Under a carton clamp's jaw, a 20 mm stainless shaft swings a row of hooks through 115° and back at each pick. I need the bearings that carry it: four to a jaw, two jaws, so 8,000 a year.

The shaft runs parallel to an aluminium plate 12 mm thick, 22 mm from its face. The bearings sit 50 and 150 mm either side of the middle, and the nearest hooks are 50 mm from a bearing's centre. A cylinder pushes on a lever at the shaft's middle with 754 N, and the hooks carry up to 45 kg. The worst bearing sees about 490 N. Two collars, 32 across, run against the inner pair to keep the shaft from wandering.

Nobody will grease them. There is carton dust everywhere, and the goods are food. The plate can have M5 threads; the screws come from your side, 45 long.

With no grease and food nearby, the bearing material has to run dry on stainless steel. Acetal does, and a plain block of it needs no separate bush or housing.

The block is 24 along the shaft, 38 deep and 50 high. The load of 490 N on 20 × 24 mm is 1.0 MPa, which is light for a slow swing. The bore is 20.2, because acetal swells a little and four bearings in a row are never quite in line. Outside the shaft there are still 6 mm of material. The flat end faces are wide enough for the 32 mm collars to run on.

Two M5 screws pass right through, 18 mm above and below the shaft, so they hold it from both sides. They are 45 long, which leaves 7 mm in the plate. The shape is all flats and straight holes, milled from bar.

The part in build123d (millimetres):

```python
"""Hook bearing. x runs along the shaft from the block's middle, and z is up; the shaft's axis is at y = -240, z = -485, and the plate's face at y = -218."""

import math
from types import SimpleNamespace as Sizes
from build123d import *

DRAFT = 1.5
LEAD_IN = 0.8
CLEAR = {3: 3.4, 4: 4.5, 5: 5.5, 6: 6.6, 8: 9, 10: 11, 12: 13.5, 16: 17.5, 20: 22, 24: 28}
DRILL_POINT = 140


def polar(r, angle):
    return r * math.cos(math.radians(angle)), r * math.sin(math.radians(angle))


def side(y, x=0, z=0, way=None):
    """A plane square to y, which looks away from y = 0 unless told."""
    return Plane((x, y, z), x_dir=(1, 0, 0), z_dir=(0, way or math.copysign(1, y), 0))


def front(x, y=0, z=0, way=1):
    return Plane((x, y, z), x_dir=(0, way, 0), z_dir=(way, 0, 0))


MIDDLE = [(0, 0)]
JAW_Y = -206
JAW_T = 12
HOOK_Y = -240
HOOK_Z = -485
HOOK_SHAFT_D = 20
HOOK_BLOCK_W = 24


def outline(*corners):
    """The face inside corners (x, y), or (x, y, r) where a corner is rounded."""
    points, bends = [Vector(*c[:2]) for c in corners], []
    for k, corner in enumerate(corners):
        here = points[k]
        if len(corner) == 2:
            bends.append([here])
            continue
        back, on = (points[k - 1] - here).normalized(), (points[(k + 1) % len(points)] - here).normalized()
        half, r = math.acos(back.dot(on)) / 2, corner[2]
        bends.append([here + back * (r / math.tan(half)), here + (back + on).normalized() * (r / math.sin(half) - r), here + on * (r / math.tan(half))])
    edges = []
    for bend, after in zip(bends, bends[1:] + bends[:1]):
        edges += [Edge.make_three_point_arc(*bend)] if len(bend) > 1 else []
        edges.append(Edge.make_line(bend[-1], after[0]))
    face = Face(Wire(edges))
    return face if face.normal_at().Z > 0 else -face


def oblong(x0, x1, y0, y1, r=0):
    return outline(*[(x, y, r) if r else (x, y) for x, y in ((x0, y0), (x1, y0), (x1, y1), (x0, y1))])


def curved_slot(r, width, start, end):
    """A slot with round ends that lies outside the radius r, anticlockwise between two angles."""
    outer, inner = ([polar(radius, angle) for angle in (start, (start + end) / 2, end)] for radius in (r + width, r))
    tips = [Vector(polar(r + width / 2, angle)) + Vector(polar(width / 2, angle + turn)) for angle, turn in ((start, -90), (end, 90))]
    return Face(Wire([Edge.make_three_point_arc(*arc) for arc in (outer, (outer[2], tips[1], inner[2]), inner[::-1], (inner[0], tips[0], outer[0]))]))


def slab(face, start, end, edge=0, draft=DRAFT, view=Plane.XY):
    """A face drawn from start to end along the view's normal, with draft and a rounded far edge."""
    way = view.z_dir * math.copysign(1, end - start)
    base = view.offset(start) * (face if end > start else -face)
    solid = Solid.extrude_taper(base, way * abs(end - start), draft) if draft else Solid.extrude(base, way * abs(end - start))
    return solid.fillet(edge, solid.faces().sort_by(Axis((0, 0, 0), way))[-1].edges()) if edge else solid


def prism(face, start, end, view=Plane.XY):
    return slab(face, start, end, 0, 0, view)


def spun(corners, plane=Plane.XY):
    """A half section (r, z) turned about the plane's normal."""
    return plane * Solid.revolve(Plane.XZ * outline(*corners), 360, Axis.Z)


def holes(plane, spots, d, depth, above=0, flat=False, ream=False, point=DRILL_POINT):
    return Sizes(kind="hole", plane=plane, spots=spots, d=d, depth=depth, above=above, flat=flat or d > 25, ream=ream, thread=0, point=point)


def cutter(cut):
    """The material that one feature takes away, about its own middle."""
    if cut.kind == "pad":
        w, h = cut.size
        return prism(oblong(-w / 2, w / 2, -h / 2, h / 2, cut.r), -cut.depth, cut.above)
    if cut.kind == "rim":
        return prism(curved_slot(cut.r, cut.d, *cut.angles), -cut.depth, cut.above)
    r = cut.d / 2
    if cut.kind == "seat":
        hub = cut.island / 2
        mouth = [(r, -LEAD_IN), (r + LEAD_IN, 0), (r + LEAD_IN, cut.above)] if cut.fit and not hub else [(r, cut.above)]
        points = [(hub, -cut.depth), (r, -cut.depth), *mouth, (hub, cut.above)]
    else:
        point = 0 if cut.flat else r / math.tan(math.radians(cut.point / 2))
        mouth = [(r, -cut.length), (cut.thread / 2, -cut.length), (cut.thread / 2, cut.above)] if cut.thread else [(r, cut.above)]
        points = [(0, -cut.depth - point), (r, -cut.depth), *mouth, (0, cut.above)]
    return spun(list(dict.fromkeys(points)))


def machine(cuts):
    """Takes the features from the part that is being built, one after the other."""
    for cut in cuts:
        tool = cutter(cut)
        add([cut.plane.location * Pos(*spot) * tool for spot in cut.spots], mode=Mode.SUBTRACT)


HOOK_BLOCK_SCREWS = (-18, 18)


def block(xs, ys, zs, *cuts):
    return Sizes(low=(xs[0], ys[0], zs[0]), high=(xs[1], ys[1], zs[1]), cuts=list(cuts))


JAW_FACE = JAW_Y - JAW_T
HOOK_BLOCK = block((-HOOK_BLOCK_W / 2, HOOK_BLOCK_W / 2), (JAW_FACE - 38, JAW_FACE), (HOOK_Z - 25, HOOK_Z + 25), holes(front(HOOK_BLOCK_W / 2, HOOK_Y, HOOK_Z), MIDDLE, HOOK_SHAFT_D + 0.2, HOOK_BLOCK_W + 0.5, flat=True),
                   holes(side(JAW_FACE - 38, 0, HOOK_Z), [(0, z) for z in HOOK_BLOCK_SCREWS], CLEAR[5], 38.3))
piece = HOOK_BLOCK

with BuildPart() as part:
    with Locations(piece.low):
        Box(*(Vector(piece.high) - Vector(piece.low)), align=Align.MIN)
    machine(piece.cuts)

result = part.part
```
